On a tracked sprayer robot, each drive sprocket's shaft ends in a flange bearing outside the sprocket. This part carries that bearing from the track beam. Positions are from the sprocket's axis.

- Bearing: 95 mm square, four M10 bolts on a 70 x 70 mm square, 14 mm flange, bolted from outside; its balls run 16 mm outside the face it sits on.
- Beam: a flat steel face in this part's inner plane. It starts 105 mm behind the axis and is flat from 72 to 130 mm below it.
- The shaft goes in from outside after this part is fixed; its flange is 74 mm across. Its six screws, with 16 mm heads on a 56 mm circle, are tightened from outside.
- A 10 mm hexagon key must reach four gearmotor screws on a 110 mm circle: ahead, behind, above and below.
- The track's inner face wraps the axis at 78 mm radius.
- Load: 7 kN, rearward and 24 degrees down.
- Mud collects at the beam's front end and must get out.
- 300 a year.

A flat plate does it, since bearing and beam share a plane. I laser-cut it from 10 mm S235 and drill and tap the bearing's four holes; 10 mm gives an M10 thread one diameter of grip.

The head has a radius of 72 mm, 6 mm inside the track. Its 76 mm hole passes the shaft's flange and the screw heads, and leaves 6.5 mm of metal to the tapped holes. Four 14 mm holes let the key through to the gearmotor.

The tail runs back and down, close to the line of the load, so it is hardly bent in its own plane. It laps the beam by 80 mm for welding. An arched hole, 60 x 28 mm, lets mud out at the beam's end. It starts where the beam ends: centred on that end, it would have its rear half covered by the beam's side, and only 30 mm of its width open. At least 110 mm of the plate's height remain beside it, and 13 mm of metal in front. The balls run 21 mm outside the plate's middle, which bends it sideways: 7,000 x 21 / (110 x 10² / 6) = 80 MPa, well below the yield of 235.

The part in CadQuery (millimetres):

```python
"""Bearing arm. The drive shaft passes through it, and a key reaches the screws of sprocket and gearmotor."""

import math
import cadquery as cq

LOW_Z = 140
SPROCKET_Y = 595
SPROCKET_Z = 262
BEAM_TOP = 205
BEAM_FRONT = 490
ARM_HOLE_Y, ARM_HOLE_Z, ARM_HOLE = 520, 165, (60, 28)  # the mud hole, which starts where the beam ends: its middle and its sill, in the machine's y and z, then its width and height
DRIVE_T, DRIVE_R, DRIVE_ROOT = 10, 72, 410
GEARMOTOR_PCD = 110
SHAFT_FLANGE = 74
UCF205 = dict(bolts=70)


def polar(r, degrees):
    return r * math.cos(math.radians(degrees)), r * math.sin(math.radians(degrees))


def tangents(wheels):
    """For a band anticlockwise round wheels (u, v, r): the direction from each wheel's middle to the run that leaves it, in degrees."""
    return [math.degrees(math.atan2(b[1] - a[1], b[0] - a[0]) - math.acos((a[2] - b[2]) / math.dist(a[:2], b[:2]))) for a, b in zip(wheels, [*wheels[1:], wheels[0]])]


def band(wheels):
    """That band's closed outline."""
    leave, arcs = tangents(wheels), []
    for (u, v, r), a, b in zip(wheels, [leave[-1], *leave], leave):
        arcs.append([(u + (p := polar(r, a + f * ((b - a) % 360)))[0], v + p[1]) for f in (0, 0.5, 1)])
    outline = cq.Workplane("XY").moveTo(*arcs[-1][2])
    for start, middle, end in arcs:
        outline = outline.lineTo(*start).threePointArc(middle, end)
    return outline.close()


def mud_hole(u, v, width, height):
    """An arch on a level sill."""
    return (
        cq.Workplane("XY")
        .moveTo(u - width / 2, v)
        .lineTo(u + width / 2, v)
        .threePointArc((u, v + height), (u - width / 2, v))
        .close()
        .extrude(DRIVE_T)
    )


def drive_arm():
    """About the sprocket's axis, x forward and y up; its tail laps the track beam."""
    tail = [(DRIVE_ROOT + 8 - SPROCKET_Y, z - SPROCKET_Z, 8) for z in (BEAM_TOP - 25, LOW_Z + 8)] + [(BEAM_FRONT + 40 - SPROCKET_Y, LOW_Z + 12 - SPROCKET_Z, 12)]
    return band([(0, 0, DRIVE_R), *tail]).extrude(DRIVE_T)


holes = (
    cq.Workplane("XY")
    .circle((SHAFT_FLANGE + 2) / 2)
    .rarray(UCF205["bolts"], UCF205["bolts"], 2, 2)
    .circle(10 / 2)
    .extrude(DRIVE_T)
)
gearmotor_screws = cq.Workplane("XY").polarArray(GEARMOTOR_PCD / 2, 0, 360, 4).circle(14 / 2).extrude(DRIVE_T)

result = (
    drive_arm()
    .cut(holes)
    .cut(gearmotor_screws)
    .cut(mud_hole(ARM_HOLE_Y - SPROCKET_Y, ARM_HOLE_Z - SPROCKET_Z, *ARM_HOLE))
)
```
